Armour for the right side of a hand-worn scorpion toy. The child sets its angle, and it stays there.

- It hangs on one pin, which points forward from the wrist loop into the piece's rear face. The pin is 4.7 mm, split and springy, with a 6 mm collar that sinks 0.7 mm into that face. Its lip snaps out behind 6.9 mm of material.
- It tilts through about 170° on the pin and holds against its own weight.
- It covers the side of the hand for at least 60 mm forward of the rear face, and 20 mm across at the widest.
- The hand begins 16 mm inward of the pin's axis.
- It shows a glossy, curved outer face.
- Spare 4.8 mm grid holes in more than one direction let children add pieces.
- No sharp edges or points.
- 20,000 a year.

A glossy, curved cover asks for a thin shell from a polished mould, and ABS takes that finish. The face is part of a 21 mm radius cylinder with a 1.4 mm wall. The shield reaches about 69 mm forward and is about 23 mm across at the widest, with its three foremost corners rounded by 1 mm.

The pin needs more depth than the wall gives. A block behind the rear face holds a 4.9 mm bore, 6.9 mm long, with a counterbore for the collar. The pin's lip snaps out behind the block, and its two springy halves rub in the bore, which keeps the angle.

A tube at the outer corner, a hole through the face and one in the side edge are the spare places. Untilted, the tube reaches furthest inward, 9.4 mm from the pin's axis, so it is clear of the hand at 16 mm. Tilted by about 50°, its rounded rim comes to 15.3 mm, the most at any tilt, and stays clear. On a tube 2 mm longer the rim would come to 16.6 mm and could touch the hand. The pin bore and the edge hole lie across the mould's draw and need two slides.

The corner just ahead of the tube stands free, so it is rounded by 1 mm like the foremost ones. The rear corners, the outer rim of the rear face and the tube's inner end are rounded by 0.3 mm. The model leaves the shell's other rims, the edges of the skirt, rail and blocks inside it, the tube's outer end and the rims of the spare holes square, and so they would miss the need for no sharp edges. The mould's drawing therefore calls for 0.3 mm on each of them. Only the pin's bore keeps square edges, so that the lip holds behind it.

The model, in FreeCAD:

```python
"""Small shield right. It is drawn at positive x and mirrored at the end.
In the finished part the rear face lies at y = -4 and the pin's axis at x = -15, z = -2.6. Forward is -y, and outward from the hand is +z."""

import math
import FreeCAD as App
import Part
from FreeCAD import Vector

pitch = 8
width = 7.4                         # of the block round the pin's bore
hole_d = 4.9
counter_d, counter_depth = 6.2, 0.8
draft = 0.6
wall = 1.4
rail_x, rear_y, crest_z = 4.2, -4, 4.4
shoulder_r, corner_r, skirt_w, skirt_z, rim_depth = 2.5, 1, 2.4, 0.5, 2.4
edge_r = 0.3                        # the mould's drawing gives it to the rims and edges left square here too, but not to the pin's bore
edge_land = 1.3                     # the height that is left of the long outer edge
seat_l = 6.9                        # of a hole that a pin's lip snaps behind
boss_d = 8.4
corner_block_w = 4
small = dict(radius=21, crest_x=8.5, step=-29.5, edge=26.2, boss=(23.2, -19), boss_top=-4.2, boss_bottom=-12, side=(-9.5, -6.8), low=-10.5,
             socket=(15, -2.6), rail=(11.8, -21, -13.2, skirt_z), face_holes=((8.2, -17),),
             front=[(4, -28.5), (4, -31.5), (10, -72), (13.5, -73.5), (23.5, -58), (27, -23.5)])
slope = math.tan(math.radians(draft))


def vault(size, inset=0):
    """All that lies under a shield's curved face, or so far inside it."""
    return Part.makeCylinder(size["radius"] - inset, 40 * pitch,
                             Vector(size["crest_x"], 20 * pitch, crest_z - size["radius"]), Vector(0, -1, 0))


def face_z(size, x):
    return crest_z - size["radius"] + math.sqrt(size["radius"] ** 2 - (x - size["crest_x"]) ** 2)


def rectangle(x0, x1, y0, y1, z):
    return Part.makePolygon([Vector(x0, y0, z), Vector(x1, y0, z), Vector(x1, y1, z), Vector(x0, y1, z), Vector(x0, y0, z)])


def shield_room(size):
    """The hollow underside. It leaves a skirt, a rail, a socket block, a corner block and a rear rim"""
    edge, (socket_x, socket_z), (rail_reach, rail_from, rail_to, rail_z) = size["edge"], size["socket"], size["rail"]
    inside, inside_rim = vault(size, wall), vault(size, wall + rim_depth)
    blocks = [(0, rail_x + skirt_w, size["step"], 0, skirt_z),
              (0, rail_reach, rail_from, rail_to, rail_z),
              (socket_x - width / 2, socket_x + width / 2, rear_y - seat_l, 0, socket_z - width / 2),
              (edge - corner_block_w, edge + pitch, size["boss"][1], 0, size["low"])]
    room = inside.cut(Part.makeBox(4 * edge, pitch, 2 * size["radius"], Vector(-2 * edge, rear_y - wall, -size["radius"])))
    room = room.fuse(inside_rim).removeSplitter()
    for x0, x1, y0, y1, z in blocks:
        top = crest_z + 1
        grow = (top - z) * slope
        block = Part.makeLoft([rectangle(x0, x1, y0, y1, z),
                               rectangle(x0 - grow, x1 + grow, y0 - grow, y1 + grow, top)], True, True)
        room = room.cut(block)
    return room.removeSplitter()


def shield_boss(size):
    """The tube at the outer corner. It stands proud of the face on its outer side, and its inner end clears the hand at every tilt."""
    under = vault(size, wall / 2)
    proud = Part.makeCylinder(boss_d, 2 * pitch, Vector(*size["boss"], size["boss_top"])).cut(under)
    height = crest_z - size["boss_bottom"]
    boss = Part.makeCone(boss_d / 2 - height * slope, boss_d / 2, height, Vector(*size["boss"], size["boss_bottom"]))
    boss = boss.makeFillet(edge_r, [e for e in boss.Edges if e.CenterOfMass.z < size["boss_bottom"] + 0.01])
    return boss.cut(proud)


size = small

edge, step, low, (boss_x, boss_y), (socket_x, socket_z) = size["edge"], size["step"], size["low"], size["boss"], size["socket"]
outside, room, boss = vault(size), shield_room(size), shield_boss(size)

plan = [(rail_x, rear_y), (rail_x, step + 1), *size["front"], (boss_x, boss_y - hole_d / 2), (boss_x, boss_y + 1), (edge, boss_y + 1),
        (edge, rear_y), (rail_x, rear_y)]
part = Part.Face(Part.makePolygon([Vector(x, y, low - 1) for x, y in plan])).extrude(Vector(0, 0, crest_z + 2 - low))
corners = [e for e in part.Edges if e.BoundBox.ZLength > pitch
           and (e.CenterOfMass.y < 1.5 * step or e.CenterOfMass.x > edge + edge_r)]       # the foremost, and the one ahead of the tube
part = part.makeFillet(corner_r, corners)
part = part.common(outside).removeSplitter()

lengthwise = [e for e in part.Edges if e.CenterOfMass.y > boss_y
              and any(abs(e.CenterOfMass.x - x) < 0.01 and abs(e.CenterOfMass.z - face_z(size, x)) < 0.01 for x in (rail_x, edge))]
part = part.makeFillet(shoulder_r, lengthwise)
rear = [e for e in part.Edges if abs(e.CenterOfMass.y - rear_y) < 0.001 and e.CenterOfMass.z > low]
part = part.makeFillet(edge_r, rear)        # round the rear face, but for its lowest edge
part = part.cut(room)

(y0, z0), (y1, z1) = ((y, face_z(size, x) - edge_land) for x, y in size["front"][-2:])
below = [(y0 - pitch, z0), (y0, z0), (y1, z1), (y1 + 1, z1), (y1 + 1, low), (y0 - pitch, low), (y0 - pitch, z0)]
part = part.cut(Part.Face(Part.makePolygon([Vector(edge / 2, y, z) for y, z in below])).extrude(Vector(edge, 0, 0)))
part = part.fuse(boss).removeSplitter()

boss_floor = size["boss_top"] - counter_depth
bores = [(size["boss"], counter_d, boss_floor, 1), (size["boss"], hole_d, boss_floor, -1),
         *((place, hole_d, skirt_z, 1) for place in size["face_holes"])]
for place, diameter, z, way in bores:
    part = part.cut(Part.makeCone(diameter / 2, diameter / 2 + 2 * pitch * slope, 2 * pitch, Vector(*place, z), Vector(0, 0, way)))

part = part.cut(Part.makeCylinder(hole_d / 2, 2 * corner_block_w + 1,
                                  Vector(edge + corner_block_w + 0.5, *size["side"]), Vector(-1, 0, 0)))
for diameter, depth in ((hole_d, seat_l + 0.5), (counter_d, counter_depth)):
    part = part.cut(Part.makeCylinder(diameter / 2, 2 * depth, Vector(socket_x, rear_y + depth, socket_z), Vector(0, -1, 0)))

result = part.removeSplitter().mirror(Vector(0, 0, 0), Vector(1, 0, 0))
Part.show(result)
```
